This part closes the oil-filled gear case at a robot's shoulder and carries the outer bearings of two shafts. 1,500 are needed a year.

Datum: the axle's centre, with x forward and z up; depths run outward from the joint with the frame.

- The frame's joint face is bounded by arcs of radius 159 mm about the axle and 121 mm about (42, -140.5).
- Axle: a taper bearing cup, 125 mm across, with its back at depth 24; outside it a seal, 110 x 12 mm, on a 90 mm shaft.
- Pinion shaft at (36.4, -126.9): a roller bearing ring, 47 x 14 mm, flush with the joint; a hard pad, 10.7 mm across, with its face at depth 15.5, takes a 62 N spring.
- A stop block at (-59, -102) takes 1,100 N m from the swinging arm.
- The arm's hub turns at depth 43; its lugs sweep past at depth 27.5, between radii of 94 and 118 mm.
- Oil is filled and drained here. Outside is wet paint mist.

Two bearing seats must stay in line with the frame, and a blow must pass into it. Grey iron suits both: it is stiff and expands much like the steel bearings. Sand casting forms the ribs and bosses, and all the seats are bored in one set-up.

The wall is 8 mm thick, inside a rim about 27 mm wide that takes twelve M8 screws and two 8 mm pins. The bosses leave 10 mm of iron round the large cup and about 9.5 mm round the small ring. Only the axle's boss rises to depth 41, which clears the hub by 2 mm; the rest ends at 24, under the lugs.

The lugs press on the stop about 106 mm from the axle's centre, so its force is 1,100 / 0.106 = 10.4 kN. Two slots, 10 mm wide, take it on about 350 mm² of flank, or 30 MPa. Behind them a solid web, 60 mm wide, joins the bearing boss to the rim. An M10 thread only holds the block down. Threaded plugs sit high and low for the oil.

CAD program (build123d, mm):

```python
"""Shoulder gear cover. The axle's centre is at x = 150, z = 486.5; the joint with the frame is at y = -97, and depth runs from it toward -y."""

import functools
import math
from collections import namedtuple
from build123d import *

SHOULDER_X, SHOULDER_Z = 150, 486.5
AXLE_2_Y = -140
DRAFT = 1.5


def polar(radius, angle, about=(0, 0)):
    return (about[0] + radius * math.cos(math.radians(angle)), about[1] + radius * math.sin(math.radians(angle)))


def circle_of(count, diameter, start=0, about=(0, 0)):
    return [polar(diameter / 2, start + 360 * k / count, about) for k in range(count)]


def belt_corners(circles, grow=0):
    """For each circle (x, y, r) of an anticlockwise outline: the start, middle and end of its arc. A negative r is a hollow corner."""
    circles = [(x, y, r + grow) for x, y, r in circles]
    outward = [math.degrees(math.atan2(b[1] - a[1], b[0] - a[0]) - math.acos((a[2] - b[2]) / math.dist(a[:2], b[:2]))) for a, b in zip(circles, circles[1:] + circles[:1])]
    sweeps = [(outward[k] - outward[k - 1]) % math.copysign(360, c[2]) for k, c in enumerate(circles)]
    return [[polar(c[2], outward[k - 1] + share * sweeps[k], c[:2]) for share in (0, 0.5, 1)] for k, c in enumerate(circles)]


def belt(circles, grow=0):
    """The outline that a belt takes round these circles."""
    if len(circles) == 1:
        return Wire.make_circle(circles[0][2] + grow, Plane((*circles[0][:2], 0)))
    arcs = belt_corners(circles, grow)
    return Wire([edge for a, b in zip(arcs, arcs[1:] + arcs[:1]) for edge in (Edge.make_three_point_arc(*a), Edge.make_line(a[2], b[0]))])


def slab(circles, z0, z1, edge=0, draft=DRAFT, grow=0, plane=Plane.XY):
    """An outline drawn from z0 to z1 with draft, and its edge at z1 rounded."""
    ends = [plane.offset(z) * belt(circles, grow - abs(z - z0) * math.tan(math.radians(draft))) for z in (z0, z1)]
    solid = Solid.make_loft(ends, ruled=True) if draft else Solid.extrude(Face(ends[0]), plane.z_dir * (z1 - z0))
    if edge:
        solid = solid.fillet(edge, solid.faces().sort_by(Axis(plane.origin, plane.z_dir * (z1 - z0)))[-1].edges())
    return solid


def across(circles, y0, y1, edge=0, draft=DRAFT, grow=0):
    """The same for an outline in x and z, drawn along y."""
    return slab(circles, -y0, -y1, edge, draft, grow, Plane.XZ)


def along(circles, x0, x1, edge=0, draft=DRAFT, grow=0):
    """The same for an outline in y and z, drawn along x."""
    return slab(circles, x0, x1, edge, draft, grow, Plane.YZ)


def blend(solids, radius):
    """Adds to the part that is being built, with a fillet where the two meet."""
    add(solids)
    fillet(edges(Select.NEW), radius)


def slot(a, b, width):
    return [(*a, width / 2), (*b, width / 2)]


Side = namedtuple("Side", "way cuts tilt", defaults=[(0, 0, 0)])
Facing = namedtuple("Facing", "outline floor")
Pocket = namedtuple("Pocket", "outline top floor")
Bores = namedtuple("Bores", "points d top floor")  # flat-bottomed, with play
Seats = namedtuple("Seats", "points d top floor")  # fine-bored, with a lead-in
SealSeats = namedtuple("SealSeats", "points d top floor")  # fine-bored at the end of a wider way, from which a ramp leads in
Drilled = namedtuple("Drilled", "points d top depth")
Reamed = namedtuple("Reamed", "points d top depth")
Tapped = namedtuple("Tapped", "points d top depth pitch", defaults=[None])
Spigot = namedtuple("Spigot", "at d outline top floor")  # a face with a round pilot left standing on it
BackFace = namedtuple("BackFace", "at d through floor width", defaults=[8])  # on the far side of a wall, cut through its bore; if narrow, a groove in it
Groove = namedtuple("Groove", "points top")  # each axis has a pair as its zero marks: one blade lies in both
GROOVE_WIDTH, GROOVE_DEPTH = 3, 1.5
COARSE = {3: 0.5, 4: 0.7, 5: 0.8, 6: 1, 8: 1.25, 10: 1.5, 12: 1.75, 16: 2}
DRILL_POINT, LEAD_IN, FACING_HEIGHT, FACING_MARGIN = 140, 0.6, 14, 4
SEAL_WAY, RAMP_ANGLE = 1, 30  # how much wider than its seat the way of a seal is


def in_space(way, point, level):
    a, b = point[:2]
    return Vector({"X": (level, a, b), "Y": (a, level, b), "Z": (a, b, level)}[way[1]])


def outward(way):
    return in_space(way, (0, 0), int(way[0] + "1"))


def seat_on(way, point, level):
    """The place of something that sits on a side, with its z pointing out of the work."""
    return Plane(in_space(way, point, level), in_space(way, (1, 0), 0), outward(way)).location


def spun(profile):
    """A profile of (radius, z) revolved about z."""
    return Solid.revolve(Face(Wire.make_polygon([(r, 0, z) for r, z in profile])), 360, Axis.Z)


def pilot_hole(cut):
    """Diameter and depth of the drill that goes before a tap or a reamer."""
    if isinstance(cut, Tapped):
        pitch = cut.pitch or COARSE[cut.d]
        return cut.d - pitch, cut.depth + 2 * pitch
    return (cut.d - 0.2, cut.depth + 1) if isinstance(cut, Reamed) else (cut.d, cut.depth)


def removed(way, cut):
    """The solids that a feature takes away."""
    out, prism = int(way[0] + "1"), {"X": along, "Y": across, "Z": slab}[way[1]]
    if isinstance(cut, Facing):
        return [prism(cut.outline, cut.floor, cut.floor + out * FACING_HEIGHT, draft=0, grow=FACING_MARGIN)]
    if isinstance(cut, Pocket):
        return [prism(cut.outline, cut.floor, cut.top, draft=0)]
    if isinstance(cut, Groove):
        return [prism(slot(*cut.points, GROOVE_WIDTH), cut.top - out * GROOVE_DEPTH, cut.top + out * GROOVE_WIDTH, draft=0)]
    if isinstance(cut, Spigot):
        return [prism(cut.outline, cut.floor, cut.top, draft=0, grow=FACING_MARGIN).cut(prism([(*cut.at, cut.d / 2)], cut.floor, cut.top, draft=0))]
    if isinstance(cut, BackFace):
        return [prism([(*cut.at, cut.d / 2)], cut.floor, cut.floor - out * cut.width, draft=0)]
    r = cut.d / 2
    if isinstance(cut, (Bores, Seats, SealSeats)):
        mouth = {Bores: [(r, 0)], Seats: [(r, -LEAD_IN), (r + LEAD_IN, 0)], SealSeats: [(r, -SEAL_WAY / 2 / math.tan(math.radians(RAMP_ANGLE))), (r + SEAL_WAY / 2, 0)]}[type(cut)]
        profile = [(0, -abs(cut.top - cut.floor)), (r, -abs(cut.top - cut.floor)), *mouth, (0, 0)]
    else:
        d, depth = pilot_hole(cut)
        widened = [] if isinstance(cut, Drilled) else [(d / 2, -cut.depth), (r, -cut.depth)]
        profile = [(0, -depth - d / 2 / math.tan(math.radians(DRILL_POINT / 2))), (d / 2, -depth), *widened, (r, 0), (0, 0)]
    return [seat_on(way, point, cut.top) * spun(profile) for point in cut.points]


def machine(sides):
    """Cuts the features of each side from the part that is being built."""
    for way, cuts, tilt in sides:
        add([Rot(*tilt).inverse() * solid for cut in cuts for solid in removed(way, cut)], mode=Mode.SUBTRACT, clean=False)


class Gear(namedtuple("Gear", "module teeth shift topped", defaults=[0, 0])):
    """topped: so many modules are turned off the tips."""

    @property
    def tip(self):
        return round(self.module * (self.teeth + 2 * (1 + self.shift - self.topped)), 2)

    def centres(self, other):
        return self.module * (self.teeth + other.teeth) / 2

    def half_tooth(self, radius, backlash):
        """Half the angle that a tooth takes at this radius, in degrees."""
        pressure = math.radians(20)
        there = math.acos(min(self.module * self.teeth / 2 * math.cos(pressure) / radius, 1))
        thickness = math.pi / 2 + 2 * self.shift * math.tan(pressure) - backlash / self.module
        return math.degrees(thickness / self.teeth + math.tan(pressure) - pressure - math.tan(there) + there)

    def meshing(self, other, phase, direction):
        """How far this gear is turned to mesh with another, which is turned by phase and sees it in that direction."""
        return direction + 180 - (180 - (direction - phase) * other.teeth) / self.teeth


Key = namedtuple("Key", "width length sunk proud")  # DIN 6885 A; depths in shaft and hub
Motor = namedtuple("Motor", "square corner length spigot circle screw stub stub_length bore bore_depth watts torque amps brake_amps grams")
MAIN_MOTOR = Motor(90, 116, 165, 80, 100, 8, 19, 22, 10, 22, 1200, 4.2, 4.5, 0.5, 4700)
PRESS = 0.03
LIGHT_PRESS = 0.02


def over(d):
    """A journal that a bearing's ring is pressed on."""
    return round(d + 0.01 + (d / 3000 if d >= 30 else 0), 2)


def under(d):
    """A seat that a bearing's ring is pressed into."""
    return round(2 * d - over(d), 2)


MAIN_BEARING = (90, 125, 23)
NEEDLE = {"HK0808": (8, 12, 8), "HK1010": (10, 14, 10), "HK1210": (12, 16, 10), "HK1412": (14, 20, 12), "HK1512": (15, 21, 12)}
ROLLER = {"NU204": (20, 47, 14), "NU203": (17, 40, 12)}
SLIDING = NEEDLE | ROLLER  # they let a turning shaft move along its axis
MAIN_SEAL = (90, 110, 12)
STROKE_BACK = 0.5
Drive = namedtuple("Drive", "name motor motor_pinion first pinion wheel key seam front_bearing cone tail_bearing tail seal shaft spring "
                            "teeth_from first_from first_to floor motor_face flange_to wheel_shim wheel_from wheel_to bolts wheel_bolts")
Shaft = namedtuple("Shaft", "bearings start shoulder end")
Spring = namedtuple("Spring", "outside wire coils free fitted plunger")
Bolts = namedtuple("Bolts", "places circle screw dowel dowels", defaults=[2])
MAIN = Drive("Main", MAIN_MOTOR, Gear(1, 12, 0.4), Gear(1, 158, -0.4), Gear(2, 12, 0.4, 0.15), Gear(2, 120, -0.4), Key(6, 14, 3.5, 2.8),
             seam=43, front_bearing=MAIN_BEARING, cone=42, tail_bearing=MAIN_BEARING, tail=102, seal=MAIN_SEAL,
             shaft=Shaft(("NU204", "NU203"), 28, 104, 116), spring=Spring(8, 1.1, 12, 36.5, 20, 16),
             teeth_from=42, first_from=83, first_to=98, floor=104, motor_face=126, flange_to=56, wheel_shim=2, wheel_from=46, wheel_to=79,
             bolts=Bolts(10, 70, 10, 8), wheel_bolts=Bolts(10, 120, 8, 8, 1))
PAD_POCKET, PAD_THICKNESS, PAD_PROUD = 11, 1, 0.3  # the hard pad on which a spring's plunger turns


def clear(screw):
    return {3: 3.4, 4: 4.5, 5: 5.5, 6: 6.6, 8: 9, 10: 11, 12: 13.5, 16: 18}[screw]


def pad_level(drive):
    return drive.shaft.start - STROKE_BACK


class Train(namedtuple("Train", "drive way axle zero to_shaft to_motor")):
    @property
    def shaft(self):
        return polar(self.drive.wheel.centres(self.drive.pinion), self.to_shaft, self.axle)

    @property
    def motor(self):
        return polar(self.drive.first.centres(self.drive.motor_pinion), self.to_motor, self.shaft)

    @property
    def motor_screws(self):
        return circle_of(4, self.drive.motor.circle, self.to_motor + 45, self.motor)


TRAIN_2 = Train(MAIN, "-Y", (SHOULDER_X, SHOULDER_Z), AXLE_2_Y, -74, -68)


def sliding_seat(name, at, top, floor, end):
    """The seat of one of the pinion shaft's bearings, and room behind it for the shaft to slide into. A drawn cup in aluminium has the tighter fit, R6."""
    bore, outside, _ = SLIDING[name]
    return [Seats([at], outside - (PRESS if name in NEEDLE else LIGHT_PRESS), top, floor), Bores([at], max(round(0.7 * bore + 0.3 * outside), PAD_POCKET), floor, end)]


def sprung_seat(name, at, top, pad):
    """The same at the spring's end, with the pad's pocket."""
    return [*sliding_seat(name, at, top, top - SLIDING[name][2], pad - PAD_PROUD), Bores([at], PAD_POCKET, pad - PAD_PROUD, pad - PAD_THICKNESS)]


def seal_level(drive):
    return drive.cone - drive.front_bearing[2] - 1 - drive.seal[2]


def cover_seats(train):
    drive, zero = train.drive, train.zero
    seam, cup = zero + drive.seam, zero + drive.cone - drive.front_bearing[2]
    return [Seats([train.axle], under(drive.front_bearing[1]), seam, cup), Seats([train.axle], drive.seal[1], cup, zero + seal_level(drive)),
            *sprung_seat(drive.shaft.bearings[0], train.shaft, seam, zero + pad_level(drive))]


def seal_lip(train):
    """The opening round the axle, cut from outside."""
    return Bores([train.axle], train.drive.seal[0] + 4, train.zero + 1.5, train.zero + seal_level(train.drive) + 0.5)


STOCK = 3  # machining stock
SHOULDER_SEAM, SHOULDER_FACE = -97, -121
SHOULDER_CASE = [(SHOULDER_X, SHOULDER_Z, 159), (192, 346, 121)]
STOP_PAD = [(*polar(r, a, (SHOULDER_X, SHOULDER_Z)), 5) for r, a in ((101, 193), (101, 169), (170, 167), (170, 194))]


@functools.cache
def shoulder_cover_skin():
    with BuildPart() as cover:
        add(across(SHOULDER_CASE, SHOULDER_SEAM + STOCK, SHOULDER_FACE, 16, 6))
        blend(across([(SHOULDER_X, SHOULDER_Z, 88)], SHOULDER_FACE + 2, AXLE_2_Y + 2, 4, 15), 3)
    return cover.part


def pads(prism, points, radius, a, b):
    return [prism([(*p, radius)], a, b, draft=0) for p in points]


OIL_PLUG = (12, 1.5)
SHOULDER_SCREWS = [(106, 628), (35, 580), (2, 496), (24, 409), (71, 334), (133, 253), (210, 238), (290, 296), (301, 391), (298, 486), (266, 578), (196, 627)]
SHOULDER_DOWELS, SHOULDER_PLUGS = [(178, 632), (102, 288)], [(254, 268), (228, 562)]
COVER_GRIP = 12  # under the heads of the gear covers' screws
STOP_WAY = 240
STOP_BOLT = polar(118, STOP_WAY, TRAIN_2.axle)
TENON_R, TENON_ANGLE, TENON_WIDTH, TENON_HEIGHT = (102, 131), 7.5, 10, 6
STOP_WEB = slot(*(polar(r, STOP_WAY, TRAIN_2.axle) for r in (60, 160)), 60)


def stop_tenons(way=0, about=(0, 0), play=0):
    return [slot(*(polar(r, way + side * TENON_ANGLE, about) for r in TENON_R[::side]), TENON_WIDTH - play) for side in (1, -1)]


STOP_SEAT = SHOULDER_FACE + 2
SHOULDER_MARK = (70, 87)
STOP_BED = [(*polar(r, STOP_WAY + a, TRAIN_2.axle), 7) for r, a in ((97, -20), (135, -21), (135, -8), (135, 8), (135, 21), (97, 20))]
SHOULDER_COVER_SIDES = [
    Side("+Y", [Facing(SHOULDER_CASE, SHOULDER_SEAM), Drilled(SHOULDER_SCREWS, clear(8), SHOULDER_SEAM, 25), Tapped(SHOULDER_PLUGS, OIL_PLUG[0], SHOULDER_SEAM, 27, OIL_PLUG[1])]),
    Side("+Y", [*cover_seats(TRAIN_2), Reamed(SHOULDER_DOWELS, 8, SHOULDER_SEAM, 25)]),
    Side("-Y", [seal_lip(TRAIN_2), Pocket(STOP_PAD, SHOULDER_FACE - 1, SHOULDER_FACE + 3), Pocket(STOP_BED, AXLE_2_Y, STOP_SEAT),
                Bores(SHOULDER_SCREWS, 22, SHOULDER_FACE - 1, SHOULDER_SEAM - COVER_GRIP), Bores(SHOULDER_PLUGS, 22, SHOULDER_FACE - 1, SHOULDER_FACE + 4),
                Tapped([STOP_BOLT], 10, STOP_SEAT, 15.5), *(Pocket(tenon, STOP_SEAT, STOP_SEAT + TENON_HEIGHT + 0.5) for tenon in stop_tenons(STOP_WAY, TRAIN_2.axle)),
                Tapped([(40, 499), (40, 473), (8, 470)], 6, SHOULDER_FACE + 3, 10), Drilled([(191, 345)], 5, SHOULDER_FACE, 3),
                Groove([polar(r, 0, TRAIN_2.axle) for r in SHOULDER_MARK], AXLE_2_Y + 2)])]


@functools.cache
def shoulder_cover_room():
    cup, top = AXLE_2_Y + MAIN.teeth_from - MAIN_BEARING[2], SHOULDER_SEAM + STOCK + 1
    with BuildPart() as room:
        add(across(SHOULDER_CASE, top, SHOULDER_FACE + 8, 4, 0, -27))
        for points, r in (([TRAIN_2.axle], MAIN_BEARING[1] / 2 + 10), ([TRAIN_2.shaft], 33), (SHOULDER_PLUGS, 16), ([(34, 486)], 26)):
            add(pads(across, points, r, SHOULDER_FACE, top + 1), mode=Mode.SUBTRACT)
        add(across(STOP_WEB, SHOULDER_FACE, top + 1, draft=0), mode=Mode.SUBTRACT)
        add([*pads(across, [TRAIN_2.axle], MAIN_BEARING[1] / 2 - STOCK, cup + STOCK, top), *pads(across, [TRAIN_2.axle], MAIN_SEAL[0] / 2 - 1, AXLE_2_Y + 1, cup + 9)])
    return room.part


skin = shoulder_cover_skin()
room = shoulder_cover_room()
sides = SHOULDER_COVER_SIDES

with BuildPart() as piece:
    add(skin)
    add(room, mode=Mode.SUBTRACT)
    machine(sides)

result = piece.part
```
